Please design the closure for a small copolyester water tank in a window cleaning robot. It is fitted once, must stay tight against water and glass cleaner, and carries both hose connections.

All positions are from the middle of the tank's open end. The tank is 24 mm square outside with 4 mm corners, and 20.4 mm square inside. A felt strip, 3 mm thick, stands lengthwise in it, its middle plane 5 mm above the tank's. The strip's end comes to 0.8 mm inside the opening and needs holding there. Through this strip the pump draws, so that it gets liquid whichever way the robot turns on an upright pane.

Two silicone tubes, 2 mm bore and 3 mm outside, leave straight away from the tank, both 3.5 mm to one side. The pump's suction is 5 mm above the middle and the return 5 mm below. Yearly need: 30,000.

A screwed lid would need a gasket and bosses in a 24 mm tank. Since it is never opened, I weld it, and mould it in the tank's own copolyester so that both melt together.

The plate is 24 mm square and 1.8 mm thick. A ridge, 0.7 mm wide at its foot and 0.4 mm high, runs along the middle of the tank's wall and melts first. Inside it a 20.2 mm spigot finds the opening with 0.1 mm play on each side, so the ridge lands where it should.

Two ribs stand 4 mm past the spigot, 3 mm apart, and hold the felt's end right over the suction port. The return port lies outside them, in the open tank, so its air can rise away.

Both nipples taper to 2.8 mm, which stretches the 2 mm tube tight. They are 6 mm long with a 1 mm bore. Everything lies along the draw, so there is no slide.

CAD program (CadQuery, mm):

```python
"""Inner tank lid."""

import math
import cadquery as cq

THIN = 1.8
RIB = 1.4
GAP = 0.2
RIDGE_H, RIDGE_W = 0.4, 0.7  # energy director of a tank's seam; each lid stands on it as it does before welding
BARB_D, BARB_BORE, BARB_L = 2.8, 1, 6  # for 2 x 3 silicone tube
TANK_W = 24
TANK_PORT_X, TANK_PORT_Y, TANK_WICK_T, TANK_SPIGOT = 3.5, 5, 3, 0.8  # outlet above, return below


def slab(w, root, tip, r, angle=0):
    """A drafted square block, w across at its root, with corners of radius r."""
    plan = cq.Sketch().rect(w, w).vertices().fillet(r)
    return cq.Workplane("XY", origin=(0, 0, root)).placeSketch(plan).extrude(tip - root, taper=angle)


def weld_ridge(w, r, root, tip):
    """An energy director; w and r are the size and corner radius of the seam's middle line."""
    lean = math.degrees(math.atan((RIDGE_W - GAP) / 2 / RIDGE_H))
    outer = slab(w + RIDGE_W, root, tip, r + RIDGE_W / 2, lean)
    return outer.cut(slab(w - RIDGE_W, root, tip, r - RIDGE_W / 2, -lean))


inside, middle = TANK_W - 2 * THIN - GAP, TANK_W - THIN
bottom = -RIDGE_H - THIN
ports = [(TANK_PORT_X, TANK_PORT_Y), (TANK_PORT_X, -TANK_PORT_Y)]

wick_ribs = (
    cq.Workplane("XY", origin=(0, TANK_PORT_Y, TANK_SPIGOT))
    .rarray(1, TANK_WICK_T + RIB, 1, 2)
    .rect(TANK_W / 2, RIB)
    .extrude(4, taper=3)
)

# nipples for silicone tube
barbs = (
    cq.Workplane("XY", origin=(0, 0, bottom - BARB_L))
    .pushPoints(ports)
    .circle(BARB_D / 2)
    .extrude(BARB_L, taper=-2)
)
bores = (
    cq.Workplane("XY", origin=(0, 0, bottom - BARB_L))
    .pushPoints(ports)
    .circle(BARB_BORE / 2)
    .extrude(BARB_L + THIN + RIDGE_H + TANK_SPIGOT)
)

lid = (
    slab(TANK_W, bottom, -RIDGE_H, 4)
    .union(weld_ridge(middle, 3.1, -RIDGE_H, 0))
    .union(slab(inside, -RIDGE_H, TANK_SPIGOT, 4 - THIN, 3))  # spigot that finds the tank
    .union(wick_ribs)
    .union(barbs)
    .cut(bores)
)

result = lid
```
